Each thruster of an ROV hangs by a leg from an oil-filled housing that holds its motor drive. Please design the housing. Datum: its long axis, y up, z = 0 above the duct's middle.

- Leg from below at z = 34: 28 mm across, top at y = -6, O-ring at y = -28. A set screw enters its 8 mm recess at y = -16 from the -z side. Motor leads come up its 14 mm bore.
- Cap at z = -80: spigot 80 mm, 14 mm long, four M4 screws on a 90 mm circle. It carries a 76 mm board at z = -62. Leads need 70 mm of bore up to z = 5.
- Above: mounting screws M6 at z = -42 and 48; connector M12 x 1.5 (24 mm face) at z = -4; oil coupling M8 x 1 (16 mm face) at z = -26.
- Room: 53 mm above the axis, 60 mm below.

Thrust is 300 N either way, 188 mm below the axis. Sea water outside. Seventy-two a year.

Oil inside balances the sea, so the walls are set by threads and not by depth. I turn the pod from 6061 bar, 100 mm across, and mill the cross holes.

The 72 mm bore leaves 14 mm of wall. The M6 hole at z = -42 is drilled 11.5 mm deep and stays blind, so it cannot leak. The mouth is bored to 80 mm for 28 mm, enough for the cap's spigot and the 76 mm board behind it.

From z = 8 to 78 the nose is solid. The leg stands in it with 39 mm of close fit, which takes the thrust's 300 x 0.143 = 43 N m where that fit begins. The set screw is driven from inside the bore through 12 mm of thread, so it needs no seal of its own. A 15 mm way leads the motor's wires into the bore, and an M5 thread beside it takes an earth tag. Connector faces are sunk 1.5 mm to be flat on the round.

The model, in CadQuery:

```python
"""Drive pod. The leg stands in a socket in its solid nose, and its set screw is driven from inside."""

import math
import cadquery as cq

LEG_D = 28
LEG_Z = 34
LEG_SOCKET = 44
DRIVE_D, DRIVE_BORE, DRIVE_Y, DRIVE_MOUTH, DRIVE_FLOOR, DRIVE_NOSE = 100, 72, 188, -80, 8, 78
MOUNT_BOLTS = (-42, 48)
MOUNT_PLUG = -4
MOUNT_OIL = -26
DRIVE_EARTH = (-22, 0)
PITCH = {2.5: 0.45, 3: 0.5, 4: 0.7, 5: 0.8, 6: 1, 8: 1.25, 10: 1.5, 12: 1.75}
FITTINGS = {8: (1, 12, 16), 12: (1.5, 19, 24), 16: (1.5, 24, 30)}  # connectors and hose fittings: pitch, across flats, spot face


def drilled(at, d, depth):
    return at.circle(d / 2).extrude(depth)


def tapped(at, d, depth):
    """A blind thread, with its core drilled deeper."""
    return drilled(at, d, depth).union(drilled(at, d - PITCH[d], depth + 2.5 * PITCH[d]))


def port(z, d, wall, sunk):
    """A fitting's thread; in a round wall it lies in a spot face, sunk so far."""
    face = FITTINGS[d][2]
    seat = cq.Workplane("XZ", origin=(0, DRIVE_D / 2, z))
    return drilled(seat, face, sunk).union(drilled(seat.workplane(offset=sunk), d, wall - sunk))


POD_FOOT = DRIVE_Y - DRIVE_D / 2
LEG_SCREW = POD_FOOT + 34
LEAD_WAY = 6
DRIVE_SPIGOT = 80
NOSE_R = 22

# the turned body, with the 20 degree lead-in of the O-ring's bore at its mouth
pod = (
    cq.Workplane("XZ")
    .moveTo(DRIVE_D / 2, DRIVE_MOUTH)
    .lineTo(DRIVE_D / 2, DRIVE_NOSE - NOSE_R)
    .tangentArcPoint((DRIVE_D / 2 - NOSE_R, DRIVE_NOSE), relative=False)
    .lineTo(0, DRIVE_NOSE)
    .lineTo(0, DRIVE_FLOOR)
    .lineTo(DRIVE_BORE / 2, DRIVE_FLOOR)
    .lineTo(DRIVE_BORE / 2, DRIVE_MOUTH + 28)
    .lineTo(DRIVE_SPIGOT / 2, DRIVE_MOUTH + 28)
    .lineTo(DRIVE_SPIGOT / 2, DRIVE_MOUTH + 1.6)
    .lineTo((DRIVE_SPIGOT + 1.2) / 2, DRIVE_MOUTH)
    .close()
    .revolve(360, (0, 0, 0), (0, 1, 0))
)

# mount bolts and ports in the back, cover screws in the mouth
back = cq.Workplane("XZ", origin=(0, DRIVE_D / 2, 0))
pod = pod.cut(tapped(back.pushPoints([(0, z) for z in MOUNT_BOLTS]), 6, 9))
for d, z in ((12, MOUNT_PLUG), (8, MOUNT_OIL)):
    pod = pod.cut(port(z, d, 15, 1.5))
rim = cq.Workplane("XY", origin=(0, 0, DRIVE_MOUTH))
pod = pod.cut(tapped(rim.polarArray(45, 45, 360, 4), 4, 12))

# the leg's socket: seat, 30 degree lead, bore and the way on for the leads
foot = -DRIVE_D / 2
leg_socket = (
    cq.Workplane("XY", origin=(0, 0, LEG_Z))
    .polyline([
        (0, foot),
        (34 / 2, foot),
        (34 / 2, foot + 3.2),
        (LEG_D / 2 + 0.8, foot + 3.2),
        (LEG_D / 2, foot + 3.2 + 0.8 / math.tan(math.radians(30))),
        (LEG_D / 2, foot + LEG_SOCKET),
        (16 / 2, foot + LEG_SOCKET),
        (16 / 2, foot + LEG_SOCKET + 20),
        (0, foot + LEG_SOCKET + 20),
    ])
    .close()
    .revolve(360, (0, 0, 0), (0, 1, 0))
)
pod = pod.cut(leg_socket)

# from inside, up through the floor: the leg's set screw, the lead way and the earth screw
floor = cq.Workplane("XY", origin=(0, 0, DRIVE_FLOOR))
pod = pod.cut(drilled(floor.pushPoints([(0, LEG_SCREW - DRIVE_Y)]), 8, LEG_Z - DRIVE_FLOOR - 12))
pod = pod.cut(drilled(floor.pushPoints([(0, LEAD_WAY)]), 15, LEG_Z - DRIVE_FLOOR - 2))
pod = pod.cut(tapped(floor.pushPoints([DRIVE_EARTH]), 5, 9))

result = pod
```
